A drone's flight battery rides on the roof of its liquid tank and is changed many times a day. This part holds it.

Datum: body centre, x right, y rearward, mm.

- Battery: 237 wide, 173 deep, 116 high, 7.7 kg, centred at (0, 37). It slides in from the rear and rests on two rubber strips, 2 thick.
- Four tank bosses with M5 threads at (±140, −34) and (±140, 102) stand 3 above the roof. The plastic roof should carry no load between them.
- The roof steps up in front of y = −58. Its side edges round down from x = ±167, with a radius of 12.
- Two straps, 25 wide and 1.2 thick, pass round battery and tray at x = ±62. No sharp edge may touch them.
- Hold the battery on all sides without tools, against 150 N sideways.
- The battery's underside needs air.
- Spray mist. 200 a year.

One bent sheet can locate the battery, span the bosses and guide the straps. I use 5052-H32, 1.5 mm thick, because it bends well and resists the spray. It is laser-cut, folded and anodised.

Rims stand up in front and behind, 14 and 10 mm high, with 2 mm of play round the battery's depth. The rear one is lower, so the battery lifts over it easily. The rims also stiffen the sheet between the bosses, 280 mm apart. The straps run round their bends, which are rounded to 2 mm inside. Higher up, the taut straps also bear on the rims' top edges, which would chafe them if they were left square. Both corners of these edges are therefore rounded to 0.5 mm, before the tray is anodised.

At the sides, tabs 40 mm wide and 16 mm high are cut from the floor and bent up. If 150 N acts at a tab's top edge, it bends with 150 × 15 / 15 mm³ = 150 MPa, under the sheet's yield of about 195 MPa.

Six slots, 84 × 15 mm, let air reach the battery. Both ends have a 12 mm lip, bent down by 45°.

The model, in FreeCAD:

```python
"""Battery tray. X and Y run from the body centre; z = 0 is the tray's underside, on the bosses. Rims and tabs hold the pack on all four sides. The rims are also the beams between the tank's bosses, and the straps run round their bends."""

import math
import FreeCAD as App
import Part
from FreeCAD import Vector

CLEAR = {3: 3.4, 4: 4.5, 5: 5.5}              # clearance holes by thread
PACK, PACK_PLAY = (237, 173, 116), 2          # the 14S battery that the tray takes
TRAY_T, TRAY_HALF, TRAY_FRONT, TRAY_LIP, TRAY_BEND, TRAY_BEND_R = 1.5, 171, -52, 12, 45, 2
TRAY_Y = (TRAY_FRONT, TRAY_FRONT + PACK[1] + PACK_PLAY + 2 * TRAY_T)
TRAY_RIMS, TRAY_TAB, TRAY_TAB_W, TRAY_LANCE = (14, 10), 16, 40, 2        # turned up in front and behind, and lanced up beside the pack
TRAY_RIM_EDGE = 0.5                           # rounds the rims' top edges, where the taut straps bear
TRAY_TAB_X = (PACK[0] + PACK_PLAY) / 2 + TRAY_T
TRAY_SCREWS = [(x, y) for x in (-140, 140) for y in (-34, 102)]
TRAY_VENT, TRAY_VENTS, TRAY_VENT_PITCH = (84, 15), 6, 25


def sin(angle):
    return math.sin(math.radians(angle))


def cos(angle):
    return math.cos(math.radians(angle))


def tan(angle):
    return math.tan(math.radians(angle))


def angle_strip(foot, up, angle, t, radius, width):
    """A bent strip: its foot lies on z = 0 toward -X, and the outer faces meet at the origin."""
    way, inward = Vector(cos(angle), 0, sin(angle)), Vector(-sin(angle), 0, cos(angle))
    outer = radius + t
    centre = Vector(-outer * tan(angle / 2), 0, outer)

    def on_bend(r, a):
        return centre + Vector(sin(a), 0, -cos(a)) * r

    edges = [Part.Arc(on_bend(outer, 0), on_bend(outer, angle / 2), on_bend(outer, angle)).toShape()]
    edges += Part.makePolygon([on_bend(outer, angle), way * up, way * up + inward * t, on_bend(radius, angle)]).Edges
    edges += [Part.Arc(on_bend(radius, angle), on_bend(radius, angle / 2), on_bend(radius, 0)).toShape()]
    edges += Part.makePolygon([on_bend(radius, 0), Vector(-foot, 0, t), Vector(-foot, 0, 0), on_bend(outer, 0)]).Edges
    strip = Part.Face(Part.Wire(edges)).extrude(Vector(0, width, 0))
    return strip.translated(Vector(0, -width / 2, 0))


TRAY_MIDDLE, TRAY_DEEP, TRAY_CORNER = sum(TRAY_Y) / 2, TRAY_Y[1] - TRAY_Y[0], TRAY_BEND_R + TRAY_T
TRAY_RIM_L, TRAY_LIP_L = 2 * (TRAY_HALF - TRAY_CORNER), TRAY_DEEP - 2 * TRAY_CORNER
TRAY_WINDOW = (TRAY_TAB + TRAY_CORNER, TRAY_TAB_W + 2 * TRAY_LANCE)        # what a tab is lanced from, outward from its bend


def slot(length, width, x, y):
    r = width / 2
    h = length / 2 - r
    wire = Part.Wire([
        Part.LineSegment(Vector(x - h, y - r, 0), Vector(x + h, y - r, 0)).toShape(),
        Part.Arc(Vector(x + h, y - r, 0), Vector(x + h + r, y, 0), Vector(x + h, y + r, 0)).toShape(),
        Part.LineSegment(Vector(x + h, y + r, 0), Vector(x - h, y + r, 0)).toShape(),
        Part.Arc(Vector(x - h, y + r, 0), Vector(x - h - r, y, 0), Vector(x - h, y - r, 0)).toShape(),
    ])
    return Part.Face(wire).extrude(Vector(0, 0, TRAY_T))


def tray_holes():
    holes = [Part.makeCylinder(CLEAR[5] / 2, TRAY_T, Vector(x, y, 0)) for x, y in TRAY_SCREWS]
    for i in range(TRAY_VENTS):
        holes.append(slot(*TRAY_VENT, 0, TRAY_MIDDLE + (i - (TRAY_VENTS - 1) / 2) * TRAY_VENT_PITCH))
    inner = TRAY_TAB_X - TRAY_CORNER
    for x in (-inner - TRAY_WINDOW[0], inner):
        holes.append(Part.makeBox(*TRAY_WINDOW, TRAY_T, Vector(x, TRAY_MIDDLE - TRAY_WINDOW[1] / 2, 0)))
    return holes


strips = []
for x in (-1, 1):
    turn = App.Rotation(Vector(1, 0, 0), 180) * App.Rotation(Vector(0, 0, 1), 90 - 90 * x)
    place = App.Placement(Vector(x * TRAY_HALF, TRAY_MIDDLE, TRAY_T), turn)
    lip = angle_strip(TRAY_HALF, TRAY_LIP, TRAY_BEND, TRAY_T, TRAY_BEND_R, TRAY_LIP_L)
    strips.append(lip.transformed(place.toMatrix()))
for y, high, turn in zip(TRAY_Y, TRAY_RIMS, (-90, 90)):
    place = App.Placement(Vector(0, y, 0), App.Rotation(Vector(0, 0, 1), turn))
    rim = angle_strip(TRAY_DEEP / 2, high, 90, TRAY_T, TRAY_BEND_R, TRAY_RIM_L)
    strips.append(rim.transformed(place.toMatrix()))
tray = strips[0].multiFuse(strips[1:]).removeSplitter()
tray = tray.cut(tray_holes())

tabs = []
for x in (-1, 1):
    place = App.Placement(Vector(x * TRAY_TAB_X, TRAY_MIDDLE, 0), App.Rotation(Vector(0, 0, 1), 90 - 90 * x))
    tab = angle_strip(2 * TRAY_CORNER, TRAY_TAB, 90, TRAY_T, TRAY_BEND_R, TRAY_TAB_W)
    tabs.append(tab.transformed(place.toMatrix()))
tray = tray.multiFuse(tabs).removeSplitter()

for high in TRAY_RIMS:
    tops = [e for e in tray.Edges if abs(e.CenterOfMass.z - high) < 0.1 and e.BoundBox.XLength > TRAY_RIM_L - 1]
    tray = tray.makeFillet(TRAY_RIM_EDGE, tops)

result = tray
Part.show(result)
```
